Design the shaft that joins a belt pulley to a screwed-on chuck in a small rotary axis. Measured from its rear end, it meets a pulley of 10 mm bore from 0 to 14.5 mm, driven through two M4 set screws 90° apart, 7.25 mm from the rear end; an M12 x 1 nut from 14.5 to 27; and 6001 bearings (12 mm bore, inner ring 17.1 mm across its shoulder) at 27 to 35 and 65 to 73. The chuck seats at 76.5 mm: its bore is 15 mm for the first 7.5 mm, then M14 x 1 to 17 mm depth, where its free room ends, and a cone-point M4 screw enters its bore 3.5 mm from the seat. The shaft carries 1.35 N m in both directions, 30 N sideways 46 mm ahead of the seat, and up to 1,700 N of thrust toward the rear. It must be held still from the chuck's end while the chuck is tightened to 15 N m. Yearly need: 2,000.

Stiffness and true running matter here more than strength. With 30 N acting 53 mm ahead of the front bearing, the 12 mm journal sees 1.6 N m / 170 mm³, about 9 MPa. Plain C45 is enough, turned to 93.5 mm and ground on a centre in its nose so that journals and register share one axis.

Apart from reliefs, the diameters grow toward the collar, so bearings, nut and pulley go on from the rear. Between the journals the shank drops to 11.8 mm, and the front bearing passes it freely. A 22 mm collar takes the thrust, with a 16.5 mm step that touches only the front inner ring.

The register is 14.98 mm with a V-groove 3.4 mm from the seat. The chuck's screw stands at 3.5, so its cone pushes on the front flank and draws the chuck home. A 6 mm hexagon socket in the nose holds the shaft for tightening. A flat 13 mm long gives one of the pulley's screws its grip; the other presses on the round seat.

The part in FreeCAD (millimetres):

```python
"""Spindle."""

import math

import FreeCAD as App
import Part
from FreeCAD import Vector

PULLEY_X = 4
HOUSING_X = 30
CHUCK_X = 80.5
LEAD_IN = 0.5
CLOSE_PLAY = 0.02
JOURNAL_GRIP = 0.005
MAIN_BEARING = (12, 28, 8, 17.1, 17.7)  # 6001: bore, outside, width, over the inner ring, inside the seals
BEARING_AT = (1, 39)  # from the housing's rear face
PULLEY_BORE, SPINDLE_FLAT = 10, 4.3
PULLEY_SEAT_L, SPINDLE_FLAT_L = 16, 13
JOURNAL_D, SHANK_D = MAIN_BEARING[0], 11.8
ABUTMENT_D, COLLAR_D, COLLAR_L = 16.5, 22, 2.5
REGISTER_D, REGISTER_L = 15, 7
VEE_AT, VEE_FLOOR, VEE_DEEP = 3.4, 1, 0.8  # the groove round the register for the chuck's lock screw
NOSE_THREAD, NOSE_L, NOSE_RELIEF_D = 14, 17, 12.6  # M14 x 1 chuck mount
FINE_PITCH, THREAD_RELIEF_L, THREAD_LEAD = 1, 1.5, 0.8  # of the spindle's two threads
NOSE_KEY, NOSE_KEY_DEEP, NOSE_PILOT, NOSE_PILOT_DEEP = 6, 8, 6.2, 10  # a hexagon socket holds the spindle while chuck and nut are tightened
NOSE_CENTRE, CENTRE_ANGLE = 8, 60  # the socket's mouth is a centre to grind on
NUT_THREAD, NUT_RELIEF_D = JOURNAL_D, 10.6  # M12 x 1: the nut preloads both bearings
REAR_BEARING_X, FRONT_BEARING_X = (HOUSING_X + at for at in BEARING_AT)
SPINDLE_FACE = CHUCK_X - PULLEY_X  # along the spindle, from its rear end
SPINDLE_L = SPINDLE_FACE + NOSE_L
JOURNALS = [(x - PULLEY_X, x + MAIN_BEARING[2] - PULLEY_X) for x in (REAR_BEARING_X, FRONT_BEARING_X)]
NUT_THREAD_SPAN = (PULLEY_SEAT_L, JOURNALS[0][0] - THREAD_RELIEF_L)
NOSE_THREAD_SPAN = (SPINDLE_FACE + REGISTER_L + THREAD_RELIEF_L, SPINDLE_L)
REGISTER_R = (REGISTER_D - CLOSE_PLAY) / 2


def half_section(points):
    """The (radius, z) outline of a turned piece, to revolve about z."""
    corners = [Vector(r, 0, z) for r, z in points]
    return Part.Face(Part.makePolygon(corners + corners[:1]))


def spindle_stretches(stock=0):
    """The outline by name, from the rear end to the nose; stock is what grinding takes off the seats."""
    seat, journal, register = (PULLEY_BORE - CLOSE_PLAY) / 2 + stock, JOURNAL_D / 2 + stock, REGISTER_R + stock
    (rear0, rear1), (front0, front1), (nut0, nut1), (nose0, nose1) = *JOURNALS, NUT_THREAD_SPAN, NOSE_THREAD_SPAN
    face, vee, tight, floor = SPINDLE_FACE, SPINDLE_FACE + VEE_AT, journal + JOURNAL_GRIP / 2, REGISTER_R - VEE_DEEP
    mouth = VEE_FLOOR / 2 + register - floor
    return {"pulley seat": [(seat - LEAD_IN, 0), (seat, LEAD_IN), (seat, nut0)],
            "nut thread": [(NUT_THREAD / 2, nut0 + FINE_PITCH), (NUT_THREAD / 2, nut1)],
            "nut relief": [(NUT_RELIEF_D / 2, nut1), (NUT_RELIEF_D / 2, rear0)],
            "rear journal": [(journal, rear0), (journal, rear1)],
            "shank": [(SHANK_D / 2, rear1 + 1), (SHANK_D / 2, front0 - 1)],
            "front journal": [(tight, front0), (tight, front1), (ABUTMENT_D / 2, front1)],
            "collar": [(ABUTMENT_D / 2, face - COLLAR_L), (COLLAR_D / 2, face - COLLAR_L)],
            "register root": [(COLLAR_D / 2, face), (register, face), (register, vee - mouth)],
            "vee": [(floor, vee - VEE_FLOOR / 2), (floor, vee + VEE_FLOOR / 2)],
            "register end": [(register, vee + mouth), (register, face + REGISTER_L - LEAD_IN), (register - LEAD_IN, face + REGISTER_L)],
            "nose relief": [(NOSE_RELIEF_D / 2, face + REGISTER_L), (NOSE_RELIEF_D / 2, nose0)],
            "nose thread": [(NOSE_THREAD / 2, nose0), (NOSE_THREAD / 2, nose1 - THREAD_LEAD), (NOSE_THREAD / 2 - THREAD_LEAD, nose1)]}


outline = [(0, 0), *sum(spindle_stretches().values(), []), (0, SPINDLE_L)]
spindle = half_section(outline).revolve(Vector(0, 0, 0), Vector(0, 0, 1), 360)

# the flat for one of the pulley's two set screws
flat = Part.makeBox(PULLEY_BORE, PULLEY_BORE, SPINDLE_FLAT_L, Vector(SPINDLE_FLAT, -PULLEY_BORE / 2, 0))
spindle = spindle.cut(flat)

pilot = Part.makeCylinder(NOSE_PILOT / 2, NOSE_PILOT_DEEP, Vector(0, 0, SPINDLE_L - NOSE_PILOT_DEEP))
spindle = spindle.cut(pilot)

centre_deep = NOSE_CENTRE / 2 / math.tan(math.radians(CENTRE_ANGLE / 2))
centre = Part.makeCone(0, NOSE_CENTRE / 2, centre_deep, Vector(0, 0, SPINDLE_L - centre_deep))
spindle = spindle.cut(centre)

key_r = NOSE_KEY / 2 / math.cos(math.radians(30))  # to the hexagon's corners
hexagon = Part.makePolygon([Vector(key_r * math.cos(math.radians(60 * i)), key_r * math.sin(math.radians(60 * i)), SPINDLE_L)
                            for i in (0, 1, 2, 3, 4, 5, 0)])
socket = Part.Face(hexagon).extrude(Vector(0, 0, -NOSE_KEY_DEEP))
spindle = spindle.cut(socket)

result = spindle.removeSplitter()
Part.show(result)
```
